A robot's wiring twists along the waist axis, and its upper end must be held exactly on that axis by a bought 17 mm cable clamp; 450 holders a year. Taking the waist axis as x = y = 0 and the deck as z = 0, the clamp's centre is at z = −2, in an opening of Ø100 with a cable tube's flange, Ø68, below it at z = −10, and its tab needs a flat face at y = 10.5 looking toward the axis, with an M5 screw at x = −17.5; the deck offers M5 threads at (−104, −3) and (−84, −3). In between stand screw heads up to 7 high, between radii 57 and 71, the covers lie at z = 38 over the axis but come down behind it to 34 at x = −42 and 27 at x = −112, and a fitter may pull the wiring along the axis with 50 N.

Screw heads stand between the threads and the clamp, so the holder has to step over them. A web on edge does this best: it passes 2 mm above the heads, is 13 mm high, and then drops to the clamp below deck level, where its lower edge stays 1.5 mm above the tube's flange. Its top at z = 22 stays about 5 mm under the covers at its rear end, where they are lowest.

On edge the sheet is also strong where the pull acts. At the foot, 76 mm from the axis, 50 N gives 50 × 76 / 84.5 = 45 MPa in a section of 13 × 3. The pull also acts 12 mm beside the web's middle, and this twist of 600 N mm adds 600 / 33 = 18 MPa of shear, together at most √(45² + 3 × 18²) = 55 MPa. DC01 yields at 140 or more. The same strip lying flat would have a modulus of 19.5 mm³ and see 195 MPa.

The piece is laser cut from 3 mm DC01. A single bend turns out a foot 36 mm long for the two screws. It is zinc plated, and its free corners are rounded so they don't cut the wires.

The part in FreeCAD (millimetres):

```python
"""J1 upper bracket. J1 is the waist axis, x = y = 0; the deck, z = 0 in the brief, is at z = 270 here."""

import math
import FreeCAD as App
import Part
from FreeCAD import Vector

CLEAR = {3: 3.4, 4: 4.5, 5: 5.5, 6: 6.6, 8: 9, 12: 14}


def grid(us, vs):
    return [(u, v) for u in us for v in vs]


LIGHT_PLATE = 3
DECK_TOP = 270
UPPER_LEVEL, UPPER_SCREW = 10.5, (-17.5, 268)
UPPER_SCREWS, UPPER_FOOT, UPPER_TOE, UPPER_ARCH = grid((-104, -84), (-3,)), (-112, -76), -12, (279, 292)  # on the deck; its web arches over the J1 output screws
BRACKET_CORNER = 3


def spot(way, level, at=(0, 0)):
    """The point (u, v) on the face that looks along way."""
    u, v = at
    return Vector(*{"X": (level, u, v), "Y": (u, level, v), "Z": (u, v, level)}[way[1]])


def tangents(outline):
    """The outward direction, as an angle, of the straight that leaves each circle."""
    return [math.atan2(b[1] - a[1], b[0] - a[0]) - math.acos((a[2] - b[2]) / math.dist(a[:2], b[:2])) for a, b in zip(outline, outline[1:] + outline[:1])]


def corners(outline):
    """Start, middle and end of the arc on each circle."""
    out, angles = [], tangents(outline)
    for (u, v, r), a, b in zip(outline, angles[-1:] + angles, angles):
        sweep = (b - a) % math.tau if r >= 0 else -((a - b) % math.tau)
        out.append([(u + r * math.cos(a + sweep * f), v + r * math.sin(a + sweep * f)) for f in (0, 0.5, 1)])
    return out


def prism(outline, way, start, end):
    """The outline extruded along way from start to end."""
    arcs = [[spot(way, start, p) for p in arc] for arc in corners(outline)]
    edges = []
    for (_, _, r), arc, following in zip(outline, arcs, arcs[1:] + arcs[:1]):
        if r:
            edges.append(Part.Arc(*arc).toShape())
        edges.append(Part.LineSegment(arc[2], following[0]).toShape())
    return Part.Face(Part.Wire(edges)).extrude(spot(way, end - start))


def rods(d, way, start, end, points=((0, 0),)):
    return [Part.makeCylinder(d / 2, end - start, spot(way, start, p), spot(way, 1)) for p in points]


def upper_bracket_outline(bottom):
    """The web in the flat, its foot ending at bottom."""
    (rear, front), (under, top), (x, z), r = UPPER_FOOT, UPPER_ARCH, UPPER_SCREW, BRACKET_CORNER
    return [(rear + r, bottom + r, r), (front - r, bottom + r, r), (front + r, under - r, -r), (-52, under - 6, -6), (x - 8, z, 6.5), (x + 5, z, 6.5), (-48, top - 6, 6), (rear + r, top - r, r)]


def upper_bracket_strip(thick):
    """The section of the bent foot, with an inside radius of one thickness."""
    under, bend = UPPER_ARCH[0], (back - 2 * thick, DECK_TOP + 2 * thick)
    return [(UPPER_TOE, DECK_TOP, 0), (*bend, 2 * thick), (back, under, 0), (face, under, 0), (*bend, -thick), (UPPER_TOE, DECK_TOP + thick, 0)]


face, back = UPPER_LEVEL, UPPER_LEVEL + LIGHT_PLATE
rear, front = UPPER_FOOT

bracket = prism(upper_bracket_outline(DECK_TOP), "+Y", face, back)
bracket = bracket.cut(Part.makeBox(front - rear, LIGHT_PLATE, 2 * LIGHT_PLATE, Vector(rear, face, DECK_TOP)))
bracket = bracket.fuse(prism(upper_bracket_strip(LIGHT_PLATE), "+X", rear, front)).removeSplitter()

toe_corners = [e for e in bracket.Edges if abs(e.CenterOfMass.y - UPPER_TOE) < 0.01 and e.BoundBox.XLength < 0.01]
bracket = bracket.makeFillet(BRACKET_CORNER, toe_corners)

bracket = bracket.cut(rods(CLEAR[5], "+Z", DECK_TOP, DECK_TOP + LIGHT_PLATE, UPPER_SCREWS) + rods(CLEAR[5], "+Y", face, back, [UPPER_SCREW]))

result = bracket
Part.show(result)
```
